Design the pin on which a drive unit's sprung frame rocks sideways. There is one at each end, level and in line.

All depths are from the outer face of the steel block that holds the pin. The block is 32 mm thick, with a 40 mm bore, chamfered 1 mm at its outer end, and three M5 threads on a 54 mm circle in its outer face, the first straight up. Behind it, a bronze bush of 40.1 mm bore runs from 32.4 to 75.4 mm. The bush has a grease groove 5 mm wide, centred at 55.4 mm, with no other feed. The pin must go in from outside after both parts are lined up, and must not turn in the block.

The bush loads it with up to 47 kN, mostly upright, and rocks 14° each way. It works in dust, and the operator greases it by hand. 400 a year.

The pin is a short cantilever. The bush's load acts about 22 mm inside the block's edge, so 47 kN gives 1.03 kN·m. In a 40 mm section with a 9 mm grease hole that is 165 MPa. Alloy steel 42CrMo4 carries this easily and can be induction hardened against wear in the bush.

A flange of 66 × 5 mm seats on the block. Its three screws keep the pin from turning or creeping out. The shank is 76 mm long, just past the end of the bush, with a 1.5 mm chamfer to find the bores.

Grease enters at a nipple in the flange, runs down the axis and leaves by a 4 mm cross hole at 55.4 mm, in the bush's groove. The cross hole lies level, away from the loaded top and bottom.

It is turned, drilled, hardened and ground. An undercut beneath the flange gives the grinding wheel room to run out.

CAD program (build123d, mm):

```python
"""Pivot pin. The block's outer face is on z = 0, depths run toward -z, and +y is up."""

from math import cos, hypot, radians, sin
from build123d import *

SLIP = 0.03  # H7/g6
LEAD_IN = 1
BREAK = 0.5
CLEAR = {3: 3.4, 4: 4.5, 5: 5.5, 6: 6.6, 8: 9, 10: 11, 12: 13.5}
UNDERCUT_R, UNDERCUT_DEPTH, UNDERCUT_W = 1.2, 0.4, 4.5  # DIN 509 E, under the flange
NIPPLE_D = 10
GREASE_WAY_D = 9
GREASE_THREAD_L = 9
GREASE_CROSS_D = 4
FRAME_Y = 165
BLOCK_T = 32
PIN_D, PIN_L, PIN_HEAD_D, PIN_HEAD_T, PIN_PCD = 40, 76, 66, 5, 54
BUSH_FLANGE_T = 3
PIVOT_END_PLAY = 0.4
LUG_T = 40
LUG_FACE_Y = FRAME_Y - BLOCK_T - PIVOT_END_PLAY - BUSH_FLANGE_T
LUG_Y = LUG_FACE_Y - LUG_T / 2


def polar(r, angle):
    return r * cos(radians(angle)), r * sin(radians(angle))


def bolt_circle(pcd, count, start=0):
    return [polar(pcd / 2, start + 360 * i / count) for i in range(count)]


def chamfered(corners):
    """Plain points from (r, z) corners; a third number is that corner's chamfer."""
    points = []
    for i, (r, z, *size) in enumerate(corners):
        for other in (corners[i - 1], corners[(i + 1) % len(corners)]) if size else ():
            share = size[0] / hypot(other[0] - r, other[1] - z)
            points.append((r + (other[0] - r) * share, z + (other[1] - z) * share))
        if not size:
            points.append((r, z))
    return points


def grease_way(top, feed):
    """The nipple's thread, a hole down the axis, and a cross hole to the sides that carry least"""
    with Locations((0, 0, top)):
        Hole(NIPPLE_D / 2, GREASE_THREAD_L)
        Hole(GREASE_WAY_D / 2, top + feed + GREASE_CROSS_D)
    with Locations(Plane.YZ), Locations((0, -feed)):
        Hole(GREASE_CROSS_D / 2)


PIN_SCREW_SPOTS = bolt_circle(PIN_PCD, 3, 90)


def headed_pin_profile(d, length, head_d, head_t):
    """A ground shank under a flange, with an undercut for the grinding wheel."""
    r, neck = d / 2, d / 2 - UNDERCUT_DEPTH
    return [(0, -length), (r, -length, 1.5), (r, -UNDERCUT_W), (neck, 1.5 - UNDERCUT_W), (neck, 0), (head_d / 2, 0, BREAK), (head_d / 2, head_t, LEAD_IN), (0, head_t)]


def headed_pin_section(profile):
    with BuildSketch(Plane.XZ) as section:
        Polygon(*chamfered(profile), align=None)
        fillet(section.vertices().sort_by_distance((*profile[4], 0))[0], UNDERCUT_R)
    return section.sketch


PIN_FEED = FRAME_Y - LUG_Y


def pivot_pin_profile():
    return headed_pin_profile(PIN_D - SLIP, PIN_L, PIN_HEAD_D, PIN_HEAD_T)


with BuildPart() as pin:
    revolve(headed_pin_section(pivot_pin_profile()))
    with Locations(*PIN_SCREW_SPOTS):
        Hole(CLEAR[5] / 2)
    grease_way(PIN_HEAD_T, PIN_FEED)

result = pin.part
```
